- **Job:** carries 24 cam rollers under the dial of an indexing table and passes their push to the bearing's inner race.
- **Datum:** table axis and the race's underside, 2 mm above a fixed plate.
- **Race:** a hardened ring 38 mm high. Its bore is Ø934, and Ø971 over the lowest 10 mm. Sixteen M8 screws come down through it on Ø954.
- **Dial:** it must seat on the race's top alone.
- **Rollers:** evenly spaced on a 448.3 mm radius. Neighbours agree within 0.01 mm, the circle with the race within 0.02. Studs are Ø19.05 x 25.4, shouldered at datum level. Above each go a Ø28 x 7 washer and a 4 mm sealing plug for a Ø30 bore.
- **Inside:** a fixed clamp reaches Ø834.
- **Load:** 5,990 N m, all on one roller, 11.5 mm below the datum.
- **Workshop:** it cannot bore hardened steel.
- **Quantity:** 60 a year, in oil.

The roller holes decide the dial's accuracy, and they cannot be bored in hard steel. So the wheel is tempered 42CrMo4 that is not hardened further. It is cut from plate and turned, and its spigot is ground. The holes are bored last, centred on that spigot.

The spigot is 0.03 mm larger than the race's bore, a shrink fit that leaves no play. Below it a flange, Ø970 and 10 mm thick, takes the sixteen M8 screws. Each carries 5,990 / 0.477 / 16 = 785 N.

The stud holes are Ø19.03, a press fit of 0.02. One roller pushes with 13.4 kN, 24.2 mm from the middle of its stud's grip. Over 24.4 mm of grip the pressure peaks at 13,400 / (19.05 x 24.4) + 6 x 13,400 x 24.2 / (19.05 x 24.4²) = 200 N/mm².

Ø30 counterbores, 11.7 mm deep, take washer and plug. The wheel is 37.7 mm high, 0.3 below the race, so the dial cannot touch it. The Ø850 bore clears the clamp by 8 mm.

CAD program (CadQuery, mm):

```python
"""Follower wheel. The studs' holes are bored last, from the spigot that centres the race: neighbours within 0.01, the circle within 0.02 of the race."""

import cadquery as cq

BEARING_H = 38
WHEEL_BORE, WHEEL_EDGE = 850, 1
WHEEL_H = BEARING_H - 0.3  # the dial seats on the inner ring alone
SPIGOT_R, SPIGOT_ROUND = 467, 0.6  # the wheel's seat for the inner ring, and the corner of the step in both
LEDGE_R = 485
LEDGE_T = 10
WHEEL_SCREW_R = 477
WHEEL_SCREWS = 16
FOLLOWERS, PITCH_R = 24, 448.3
SHANK_D = 19.05
SHANK_PRESS, SHANK_LEAD = 0.02, 0.5  # its hole is bored so much under the shank, within 0.005, and chamfered
WASHER_ROOM, WASHER_SEAT = 30, 26  # counterbore in the wheel, and the height of its floor
PRESS = 0.03
FOLLOWER_PITCH = 360 / FOLLOWERS


def stepped_section(inner, outer, height, step):
    """A ring with a step at that radius, to revolve: the follower wheel's opens up and outward."""
    return (
        cq.Workplane("XZ")
        .moveTo(inner + WHEEL_EDGE, 0)
        .lineTo(outer - WHEEL_EDGE, 0)
        .lineTo(outer, WHEEL_EDGE)
        .lineTo(outer, LEDGE_T - WHEEL_EDGE)
        .lineTo(outer - WHEEL_EDGE, LEDGE_T)
        .lineTo(step + SPIGOT_ROUND, LEDGE_T)
        .tangentArcPoint((step, LEDGE_T + SPIGOT_ROUND), relative=False)
        .lineTo(step, height - WHEEL_EDGE)
        .lineTo(step - WHEEL_EDGE, height)
        .lineTo(inner + WHEEL_EDGE, height)
        .lineTo(inner, height - WHEEL_EDGE)
        .lineTo(inner, WHEEL_EDGE)
        .close()
    )


wheel = stepped_section(WHEEL_BORE / 2, LEDGE_R, WHEEL_H, SPIGOT_R + PRESS / 2).revolve(360, (0, 0, 0), (0, 1, 0))
wheel = (
    wheel.copyWorkplane(cq.Workplane("XY", origin=(0, 0, WHEEL_H)))
    .polarArray(PITCH_R, FOLLOWER_PITCH / 2, 360, FOLLOWERS)
    .hole(WASHER_ROOM, WHEEL_H - WASHER_SEAT)
)
wheel = (
    wheel.copyWorkplane(cq.Workplane("YX"))
    .polarArray(PITCH_R, FOLLOWER_PITCH / 2, 360, FOLLOWERS)
    .cskHole(SHANK_D - SHANK_PRESS, SHANK_D + 2 * SHANK_LEAD, 90, WHEEL_H)
)
wheel = (
    wheel.copyWorkplane(cq.Workplane("XY", origin=(0, 0, LEDGE_T)))
    .polarArray(WHEEL_SCREW_R, 180 / WHEEL_SCREWS, 360, WHEEL_SCREWS)
    .hole(8, LEDGE_T)  # M8, through
)

result = wheel
```
